Under each motor of a spraying drone, a round aluminium lid closes the speed controller's room. This part seals the lid to the housing above it.

- The lid's rim is 103 mm in outside diameter and only 2.6 mm wide. At four M3 screws, on a 45 mm radius, it widens into lobes that reach in to a 40 mm radius.
- Around each screw a round land, 6.4 mm in diameter, stands up from the lid and seats in the housing. It fixes the gap between the faces at 0.8 mm.
- The controller, 76 mm in diameter, stands up through the middle.
- It meets pesticide, fertiliser and a water jet, and must survive being opened for repair.
- 18,000 a year.

The lands set the gap, so thickness alone decides the squeeze. A 1 mm sheet in a 0.8 mm gap is compressed by a fifth, however hard the screws are tightened. Common sheet may be 0.2 mm thinner, which would leave no squeeze at all, so it must be ordered to 1 ± 0.1 mm; the squeeze then stays between 11 and 27%. EPDM stands water and fertiliser and springs back when the lid is opened. Oil-based pesticides swell it; only its outer edge, 0.8 mm high, meets the spray, but a gasket found swollen at a repair must be replaced.

A ring that followed the narrow rim and its lobes would be a limp strip, awkward to place. I make it a plain ring instead: 103 mm outside, 78 mm inside. It covers the lobes with 1 mm to spare and passes the controller with 1 mm all round. Between the screws the extra width simply hangs free inside.

Four holes of 6.6 mm slip over the lands, which hold the gasket in place while the lid goes on. The shape is flat, with no small features, so a steel-rule die cuts it from sheet in one stroke.

The part in FreeCAD (millimetres):

```python
"""Pod gasket."""

import math

import FreeCAD as App
import Part
from FreeCAD import Vector

POD_D = 104
LID_SCREW_R = 45
POD_GASKET_T = 1
LID_STOP_D = 6.4


def sin(degrees):
    return math.sin(math.radians(degrees))


def cos(degrees):
    return math.cos(math.radians(degrees))


def circle(r, count, first=0):
    return [Vector(r * cos(first + 360 * k / count), r * sin(first + 360 * k / count), 0) for k in range(count)]


def lid_screws():
    return circle(LID_SCREW_R, 4, 45)


gasket = Part.makeCylinder(POD_D / 2 - 0.5, POD_GASKET_T)
gasket = gasket.cut(Part.makeCylinder(LID_SCREW_R - 6, POD_GASKET_T))
for point in lid_screws():
    gasket = gasket.cut(Part.makeCylinder(LID_STOP_D / 2 + 0.1, POD_GASKET_T, point))

result = gasket
Part.show(result)
```
